- Carries the servomotor that turns a robot's arm on its base through a toothed belt, and lets the belt be tensioned.
- Datum: the arm's turning axis in the base, x toward the motor. The motor's shaft stands parallel to it at x 68.6, with about 1 mm of adjustment each way.
- Above: four cast bosses, 19 mm across, faces down, with M4 threads at (23, ±52) and (53, ±42).
- Below: a 60 mm square motor of 1.4 kg. Pilot 50 mm, 2.5 high; four 5.5 mm holes on a 70 mm circle. Its screws can only be turned from below.
- Keep clear of a 28 mm tube on the datum axis.
- Belt pull at peak: about 114 N.
- The motor loses up to 40 W, which should flow into the bosses.
- 800 a year, dry and enclosed.

Everything here lies in one plane, so a flat plate cut by laser from 4 mm S235 is enough, zinc-plated afterwards.

The motor's screws come from below, so the plate itself has the four M5 threads and no loose nuts are needed near the belt. A 50.3 mm hole takes the pilot.

Four ears reach the bosses. Their slots are 4.5 mm wide with 2 mm of travel, all parallel to the belt. The plate therefore slides along the belt line to tension it.

The ears are 28 mm wide, far more than 114 N of belt pull needs. They cover the 19 mm bosses fully at both ends of the slots, and they are the way out for the heat. I estimate 1.1 W/K from motor to base, so 40 W keeps the motor about 36 K above it. That is to be tested.

The front ears keep about 37 mm from the datum, so the tube, 14 mm in radius, stays free.

The part in CadQuery (millimetres):

```python
"""J1 motor plate.

The origin lies on the motor's shaft, at the plate's underside, with z up toward the bosses.
y points along the brief's x, away from the turning axis, and x along the brief's -y.
"""

import math
import cadquery as cq

CLEAR = {4: 4.5}
SIDE, CORNER, PCD, SCREW, PILOT, PLATE = 60, 7, 70, 5, 50, 4
BELT_PITCH = 5
BELT_LENGTH, DRIVER, DRIVEN = 275, 25, 30
SLOT_TRAVEL = 2
J1_EARS = [(23, 52), (23, -52), (53, -42), (53, 42)]
EAR = 28


def pitch_radius(teeth):
    return teeth * BELT_PITCH / (2 * math.pi)


def centres(length, driver, driven):
    """Centre distance that a stock belt gives on its two pulleys."""
    free = length - BELT_PITCH * (driver + driven) / 2
    return (free + math.sqrt(free ** 2 - 8 * (pitch_radius(driven) - pitch_radius(driver)) ** 2)) / 4


J1_MOTOR = (centres(BELT_LENGTH, DRIVER, DRIVEN), 0)


def motor_plate():
    """The slots lie along the belt, to tension it."""
    reach = (SIDE - EAR) / 2 - 1.5
    ears = [(J1_MOTOR[1] - y, x - J1_MOTOR[0]) for x, y in J1_EARS]

    plate = (
        cq.Workplane("XY")
        .rect(SIDE, SIDE)
        .extrude(PLATE)
        .edges("|Z")
        .fillet(CORNER - 1)
    )
    for x, y in ears:
        root_x, root_y = max(-reach, min(reach, x)), max(-reach, min(reach, y))
        length = math.hypot(x - root_x, y - root_y) + EAR
        angle = math.degrees(math.atan2(y - root_y, x - root_x))
        plate = plate.union(
            cq.Workplane("XY")
            .center((x + root_x) / 2, (y + root_y) / 2)
            .slot2D(length, EAR, angle)
            .extrude(PLATE)
        )

    pilot = cq.Workplane("XY").circle(PILOT / 2 + 0.15).extrude(PLATE)
    slots = (
        cq.Workplane("XY")
        .pushPoints(ears)
        .slot2D(SLOT_TRAVEL + CLEAR[4], CLEAR[4], 90)
        .extrude(PLATE)
    )
    # motor screws
    screws = (
        cq.Workplane("XY")
        .polarArray(PCD / 2, 45, 360, 4)
        .circle(SCREW / 2)
        .extrude(PLATE)
    )
    return plate.cut(pilot).cut(slots).cut(screws)


result = motor_plate()
```
